Under a conveyor's discharge end the belt leaves the drive pulley and runs up onto a 63.5 mm snub roller, and that nip must be closed from below with gaps of 5 mm or less. Taken from the snub roller's axis, the pulley's axis is 116 mm toward the discharge and 72 mm up, and the belt's outside on it has a radius of 79.2 mm; the belt is 355.6 mm wide and may drift 35 mm to either side without touching anything. To track the belt, the roller can be shifted 6 mm toward the discharge or the tail. The side plates' inner faces are 457.2 mm apart and have holes for M6 bolts 41 mm below the axis, 33 mm toward the discharge and 15 mm toward the tail, reached only from outside; 300 guards are needed a year for dry indoor use.

The nip lies between pulley and roller, so a trough closes the space under both. It is 3.04 mm S235 sheet, laser cut with four folds and zinc plated.

The front lip rises at 55 degrees to 3.4 mm from the belt on the pulley. It runs straight across, so a drifting belt meets no steel. The rear wall ends 3.3 mm under the roller. The floor's underside is 57 mm below the roller's axis.

The side ears run on behind the rear wall, to reach the second pair of bolts. They carry clinch nuts, because no spanner can hold a nut inside the trough once it is between the plates. The nuts go in after plating.

Beside the belt the trough alone misses the 5 mm limit. There the lip faces the bare pulley, further off by the belt's 3 mm and by up to 0.8 mm of crown, and the gap is 7 mm. The lip's ends stand 7.6 mm from the side plates. The nip can also be reached from behind, over the roller's bare ends.

So the trough doesn't make the nip safe by itself: it carries a nip bar 430 mm long, enough for the belt and its drift to either side. The bar's edge, bevelled to 1 mm, stands in the wedge between belt and roller, 17 mm short of the line where they meet. The wedge is 5 mm high there, which leaves 2 mm to the belt and 1.6 mm to the roller, and keeps fingers out whichever way they come.

Two slots in the trough's floor let the bar follow the roller by 6 mm either way. Its M6 bolts go in from below, with washers, into clinch nuts in the bar's foot. Before the roller is shifted, the belt is stopped and the bar loosened, or the roller could run against it. Before the belt runs again, the bar is set 1.6 mm from the roller once more and its bolts are tightened: if it stayed behind when the roller went 6 mm toward the tail, that gap would be 6.6 mm.

The bar is a piece of its own, asked of the drive end's designer. It is folded from the same sheet and zinc plated, rises 5 mm in front of the roller and leans into the wedge. Its nuts are 320 mm apart; its edge stands 74.5 mm above the floor's upper face, and 4 mm nearer the discharge than the nuts. The conveyor must not run without it.

The model, in CadQuery:

```python
"""Snub guard. A trough under the snub roller's nip. Its front lip runs straight across, so that the belt may drift, and comes within 4 mm of it; its rear wall comes as near to the roller's underside. Slots in its floor take the bolts of a nip bar, a piece of its own that follows the roller.

y runs toward the tail, with the roller's axis at -97; z counts up from the floor's underside, 57 mm below that axis. TROUGH_V and the second number of each bolt count from a level 89 mm above the axis."""

import math
import cadquery as cq

INCH = 25.4
GAUGE = 3.04  # 11 gauge
BEND = 2 * GAUGE  # outside radius
RELIEF = 1.5  # a bend stops this far short of a corner
HOLE_M6 = 6.6
CLINCH_M6_HOLE = 8.7  # the nut's shank lies in a hole of the sheet
HALF = 9 * INCH  # half the width between frames
SNUB_Y = -97
TROUGH_Y, TROUGH_V, TROUGH_WALL, TROUGH_EAR, TROUGH_EAR_Y = (-150, SNUB_Y + GAUGE / 2), -146, 22, 30, -68
TROUGH_SLOPE, TROUGH_LIP = 55, 65.5  # its front lip
TROUGH_BOLTS = ((-130, -130), (-82, -130))
NIP_BAR_BOLTS, NIP_BAR_Y, NIP_BAR_TRAVEL = 320, -120, 12  # how far apart, their place, and the roller's whole shift


def flange(start, end, height, t=GAUGE, past=(0, 0), angle=90):
    """A bend and its leg. The web lies on z = 0 to the left of the edge from start to end; stood upright, the leg rises to height, and it runs past the bend's two ends."""
    start, end = cq.Vector(*start, 0), cq.Vector(*end, 0)
    along, length = (end - start).normalized(), (end - start).Length
    section = cq.Workplane(cq.Plane(origin=end, xDir=along.cross(cq.Vector(0, 0, 1)), normal=along * -1))

    def on_bend(r, degrees):
        a = math.radians(degrees)
        return r * math.sin(a), 2 * t - r * math.cos(a)

    inner, outer = on_bend(t, angle), on_bend(2 * t, angle)
    rise = height - 2 * t
    dx, dy = rise * math.cos(math.radians(angle)), rise * math.sin(math.radians(angle))
    bend = (
        section.moveTo(0, 0)
        .threePointArc(on_bend(2 * t, angle / 2), outer)
        .lineTo(*inner)
        .threePointArc(on_bend(t, angle / 2), (0, t))
        .close()
        .extrude(length)
    )
    leg = (
        section.workplane(offset=-past[1])
        .polyline([inner, outer, (outer[0] + dx, outer[1] + dy), (inner[0] + dx, inner[1] + dy)])
        .close()
        .extrude(length + sum(past))
    )
    return bend.union(leg)


x, front, back = HALF - BEND, TROUGH_Y[0] + BEND, TROUGH_Y[1] - BEND
past = TROUGH_EAR_Y - back + RELIEF

holes = (
    cq.Workplane("YZ")
    .pushPoints([(y, v - TROUGH_V) for y, v in TROUGH_BOLTS])
    .circle(CLINCH_M6_HOLE / 2)
    .extrude(HALF + BEND, both=True)
)

slots = (
    cq.Workplane("XY")
    .pushPoints([(s * NIP_BAR_BOLTS / 2, NIP_BAR_Y) for s in (-1, 1)])
    .slot2D(NIP_BAR_TRAVEL + HOLE_M6, HOLE_M6, 90)
    .extrude(BEND, both=True)
)

trough = (
    cq.Workplane("XY", origin=(0, front, 0))
    .box(2 * x, back - front, GAUGE, centered=(True, False, False))
    .edges("|Z")
    .chamfer(RELIEF)
    .union(flange((RELIEF - x, front), (x - RELIEF, front), TROUGH_LIP, angle=TROUGH_SLOPE))
    .union(flange((x - RELIEF, back), (RELIEF - x, back), TROUGH_WALL))
    .union(flange((x, front + RELIEF), (x, back - RELIEF), TROUGH_EAR, past=(0, past)))
    .union(flange((-x, back - RELIEF), (-x, front + RELIEF), TROUGH_EAR, past=(past, 0)))
    .cut(holes)
    .cut(slots)
)

result = trough
```
